Where a servo's lead leaves its housing we need a part that keeps splashes out and saves the wires from a sharp bend at the wall. Grease from the gears will reach it.

The lead is three separate wires, each 1.3 mm across, lying flat side by side. They are threaded through before being soldered, so the passage can be closed all round.

The wall is 1.3 mm thick. It has a notch 5.6 mm wide and 3.2 mm deep, open at its top edge; the part is laid in, and a second moulding then closes the notch from above. Inside, the wall is flat round the notch. Outside it is flat beside the notch, but from 0.1 mm below it the wall slopes inward, by 1 mm over a height of 1.9 mm. The second moulding is flush with the wall outside and only 1 mm thick. The part must stay put when the lead is pulled either way. We make 50,000 servos a year, each with one lead.

Grease rules out natural rubber, so this is nitrile, moulded with a side core for the wires.

The waist is 6 x 3.6 mm, 0.4 mm over the notch each way. Closing the housing squeezes it, which seals the notch and grips the wires. It is 1.35 mm long for the 1.3 mm wall.

A flange of 7 x 4 mm on each side of the wall covers the notch's edges and holds the part against a pull in either direction. The outer one is 1.2 mm thick, the inner 1 mm. At the sides each laps the wall by 0.7 mm, and this does most of the holding: below the notch the outer one has only 0.1 mm of flat wall and hangs 0.3 mm over the slope, and above it the inner one stands 0.35 mm clear of the thinner moulding.

Outside, a nose 4.4 mm long tapers from 5.9 x 3.2 to 5.5 x 2.9 mm, so the wires bend over rubber and not over the edge of the wall. The passage is a flat slot of 3.9 x 1.3 mm, the size of the three wires together, and leaves 0.8 mm of rubber above and below them at the tip.

The model, in build123d:

```python
"""Grommet."""

from build123d import *

WALL = 1  # thickness of the inner flange; the notched wall is 1.3
EDGE_R = 0.2
WIRE_D = 1.3
WAIST_W, WAIST_H, WAIST_L = 6, 3.6, 1.35  # the case squeezes the rubber round the wires by a sixth
FLANGE_W, FLANGE_H, FLANGE_T = 7, 4, 1.2
NOSE_L, NOSE_ROOT, NOSE_TIP = 4.4, (5.9, 3.2), (5.5, 2.9)

with BuildPart() as grommet:
    with BuildSketch(Plane.YZ):
        RectangleRounded(FLANGE_W, FLANGE_H, 2 * EDGE_R)
    extrude(amount=-FLANGE_T)
    for x, size in ((-FLANGE_T, NOSE_ROOT), (-FLANGE_T - NOSE_L, NOSE_TIP)):
        with BuildSketch(Plane.YZ.offset(x)):
            RectangleRounded(*size, 2 * EDGE_R)
    loft()
    with BuildSketch(Plane.YZ):  # waist
        RectangleRounded(WAIST_W, WAIST_H, EDGE_R)
    extrude(amount=WAIST_L)
    with BuildSketch(Plane.YZ.offset(WAIST_L)):  # inner flange
        RectangleRounded(FLANGE_W, FLANGE_H, 2 * EDGE_R)
    extrude(amount=WALL)
    with BuildSketch(Plane.YZ):
        SlotOverall(3 * WIRE_D, WIRE_D)
    extrude(amount=FLANGE_T + NOSE_L, both=True, mode=Mode.SUBTRACT)

result = grommet.part
```
